- One of four that lift a 63 g toy drone. It turns anticlockwise seen from above and gives 0.155 N at 30,000 rpm in a hover and 0.25 N at 38,000 rpm.
- Drive: a 1.0 mm steel shaft that stands 5 mm out of the motor's face. It passes up to 1.2 mN m.
- Datum: that face. The motor's nose is 2.5 mm across and 0.5 mm high. Round it stands a collar 1.0 mm high with an opening of 5.2 mm.
- A guard ring with an inner radius of 22.1 mm ends 2.5 mm above the face.
- Fingers must be able to press it on and pull it off. It will strike furniture.
- 100,000 a year.

Blade strikes call for a tough plastic, so I mould it in nylon. Two blades reach 41 mm across, which in plan leaves 1.6 mm to the guard ring. They are widest, 6.6 mm, at a radius of 11 mm, and their angle falls from 42° at the root to 12° at the tip, as the speed rises outward. Edges are 0.4 mm thick so that they fill.

A guard ring that ends 2.5 mm above the motor's face is too low for these blades: their tips turn about 1.1 mm above its rim, where fingers and the edges of furniture can reach them from the side. The blades' highest points lie some 5.2 mm above the motor's face, so I have asked the designer of the frame and the rear guard, which carry the rings, to end all four at 5.5 mm, 3 mm higher. Only the rings' walls grow; the motors stay where they are. That adds about 0.4 g a ring, or 1.6 g to the drone, and a hover then takes about 0.16 N a propeller, of the 0.25 N there is. The propeller is drawn for the higher ring and must not be flown in the lower one.

At 38,000 rpm a blade of about 0.075 g pulls with some 13 N, or about 5 MPa at its root, which is little for nylon.

The grip is a compromise between torque and fingers. The bore is 4.2 mm deep, but only its last 2 mm is tight, at 0.95 mm; the rest guides the shaft at 1.02 mm. Nylon swells with moisture, so the propellers are conditioned before they are gauged. The grip is to be tested. When the shaft reaches the bore's end, the hub clears the motor's nose by 0.3 mm.

The part in CadQuery (millimetres):

```python
"""Propeller CCW. Lifts when it turns anticlockwise, seen from above.

Heights are from the hub's foot, which sits 0.8 mm above the motor's face.
"""

import math
import cadquery as cq

LEAD_IN = 0.3
HUB_D = 4
HUB_NECK = 3.4
HUB_H = 5.4
HUB_ROUNDING = 1.3
HUB_BORE, HUB_GRIP_L, HUB_GUIDE, HUB_BORE_DEPTH = 0.95, 2, 1.02, 4.2  # only the bore's far end grips, so fingers can change a propeller
BLADE = [  # radius, width in plan, pitch angle, thickness, height of the chord's middle
    (1.0, 2.6, 42, 1.1, 2.85), (3.5, 3.6, 35, 1.0, 2.85), (7, 5.6, 27, 0.85, 2.7), (11, 6.6, 21, 0.8, 2.7),
    (15, 6.2, 17, 0.75, 2.85), (18, 4.9, 14, 0.7, 3.0), (19.7, 3.2, 13, 0.7, 3.1), (20.5, 1.2, 12, 0.7, 3.15)]
CAMBER, BLADE_EDGE = 0.05, 0.4  # the edge is blunt so that it fills


def tan(angle):
    return math.tan(math.radians(angle))


def camber_line(row):
    """Five points (y, z) along a blade's section, from its trailing edge to its leading edge."""
    _, width, angle, _, height = row
    return [(s * width / 2, height + s * width / 2 * tan(angle) + CAMBER * width * (1 - s * s)) for s in (-1, -0.5, 0, 0.5, 1)]


def blade():
    sections = []
    for row in BLADE:
        half = [(BLADE_EDGE + (row[3] - BLADE_EDGE) * full) / 2 for full in (0, 0.75, 1, 0.9, 0)]
        upper, lower = ([(y, z + h * side) for (y, z), h in zip(camber_line(row), half)] for side in (1, -1))
        section = (
            cq.Workplane("YZ", origin=(row[0], 0, 0))
            .spline(upper)
            .lineTo(*lower[-1])
            .spline(lower[-2::-1], includeCurrent=True)
            .close()
        )
        sections.append(section.val())
    return cq.Workplane(obj=cq.Solid.makeLoft(sections))


hub = (
    cq.Workplane("XZ")
    .moveTo(0, 0)
    .lineTo(HUB_NECK / 2 - 0.05, 0)
    .lineTo(HUB_NECK / 2, 0.9)
    .lineTo(HUB_D / 2, 1.3)
    .lineTo(HUB_D / 2, HUB_H - HUB_ROUNDING)
    .tangentArcPoint((HUB_D / 2 - HUB_ROUNDING, HUB_H), relative=False)
    .lineTo(0, HUB_H)
    .close()
    .revolve(360, (0, 0, 0), (0, 1, 0))
)

# press fit on the motor's 1 mm shaft
bore = (
    cq.Workplane("XZ")
    .polyline([
        (0, 0),
        (HUB_GUIDE / 2 + LEAD_IN, 0),
        (HUB_GUIDE / 2, LEAD_IN),
        (HUB_GUIDE / 2, HUB_BORE_DEPTH - HUB_GRIP_L),
        (HUB_BORE / 2, HUB_BORE_DEPTH - HUB_GRIP_L),
        (HUB_BORE / 2, HUB_BORE_DEPTH),
        (0, HUB_BORE_DEPTH),
    ])
    .close()
    .revolve(360, (0, 0, 0), (0, 1, 0))
)

one_blade = blade()
propeller = (
    hub
    .union(one_blade)
    .union(one_blade.rotate((0, 0, 0), (0, 0, 1), 180))
    .cut(bore)
)

result = propeller
```
